Four upright pins guide each sprung drive wheel of a shop vehicle. Design the sleeve in which one pin slides.

- Datum: underside of the frame's 15 mm pad, on the pin's axis; z up. The pad is bored 38 mm.
- The pin is 24.9 mm thick. Liners of 25 x 28 x 20 and wipers of 25 x 32 x 4 are stocked.
- A coil spring round the sleeve, 42 mm inside and 54 mm outside, pushes up under the pad with 0.5 kN. Its upper end is at z = -6.
- At rest, the moving plate's underside is at z = 39 and the spring's lower seat at z = -135. Both move together, and must be stopped after 10 mm either way.
- The wheel's pull puts 0.75 kN of side load on each pin, acting at floor level, z = -205.
- Dust and grit from the floor.
- 160 needed yearly.

The side load acts far below the pad, so the sleeve should be long. The stops fix its length: ends at z = 29 and z = -125 leave exactly 10 mm to the plate above and the spring seat below, so no other stops are needed.

A liner sits near each end with a wiper outside it to keep grit out. The liners' centres are then 126 mm apart. The lower one takes 0.75 x 220 / 126 = 1.3 kN, or 2.6 MPa on 25 x 20 mm.

The sleeve is turned from solid 60 mm C45 bar in two chuckings and drilled through. Stock hollow bar thick enough for the flange has a bore of 28 mm or more, which leaves no metal to finish the liners' 28 mm seats. Between the liners the bore is 26 mm, clear of the pin, and needs no finish. Above the flange the outside is 0.05 mm over the pad's bore, for a press fit. Below, it is 38 mm, which leaves the spring 2 mm all round. A flange 56 mm wide and 6 mm thick takes the spring's push up into the pad, so the push seats the sleeve.

The part in build123d (millimetres):

```python
"""Guide bush."""

from functools import cache
from build123d import *

BOUNCE = 10
CARRIER_Z = 208.5
CARRIER_T = 11.5
SLEW_H = 24
SLEW_Z = CARRIER_Z + CARRIER_T
SPRUNG_Z = SLEW_Z + SLEW_H
DRIVE_PAD_Z = 205
BUSH_OD, BUSH_CORE, BUSH_FLANGE, PRESS = 38, 26, (56, 6), 0.05
LINER_OD, LINER_L, WIPER_OD, WIPER_L = 28, 20, 32, 4  # liners 126 apart take 2.5 times the tyre's pull: 0.3 kN of friction at the rated 1.29 kN
SPRING_FITTED = 129
SPRING_Z = DRIVE_PAD_Z - BUSH_FLANGE[1] - SPRING_FITTED
BUSH_UP, BUSH_DOWN = SPRUNG_Z - BOUNCE - DRIVE_PAD_Z, SPRING_Z + BOUNCE - DRIVE_PAD_Z
LEAD_IN = 0.5


def outline(points, mode=Mode.ADD):
    """A polygon in the current sketch, whichever way round its corners are listed."""
    area = sum(a[0] * b[1] - b[0] * a[1] for a, b in zip(points, [*points[1:], points[0]]))
    Polygon(*(points if area > 0 else points[::-1]), align=None, mode=mode)


def turned(profile):
    """Revolves a half section of (radius, z) points about Z into the current part."""
    with BuildSketch(Plane.XZ) as half:
        outline(profile)
    revolve(half.sketch, axis=Axis.Z)


@cache
def make_guide_bush():
    """A long sleeve with a liner and a wiper at each end; origin on the flange's face under the pad. Its ends stop the suspension both ways."""
    seat, stem, flange = (BUSH_OD + PRESS) / 2, BUSH_OD / 2, BUSH_FLANGE[0] / 2
    mouth = [(WIPER_OD / 2 + LEAD_IN, 0), (WIPER_OD / 2, LEAD_IN), (WIPER_OD / 2, WIPER_L), (LINER_OD / 2 + LEAD_IN, WIPER_L), (LINER_OD / 2, WIPER_L + LEAD_IN),
             (LINER_OD / 2, WIPER_L + LINER_L), (BUSH_CORE / 2, WIPER_L + LINER_L)]
    with BuildPart() as bush:
        turned([(stem - LEAD_IN, BUSH_DOWN), (stem, BUSH_DOWN + LEAD_IN), (stem, -BUSH_FLANGE[1]), (flange, -BUSH_FLANGE[1]), (flange, 0), (seat, 0),
                (seat, BUSH_UP - LEAD_IN), (seat - LEAD_IN, BUSH_UP), *((r, BUSH_UP - z) for r, z in mouth), *((r, BUSH_DOWN + z) for r, z in reversed(mouth))])
    return bush.part


result = make_guide_bush()
```
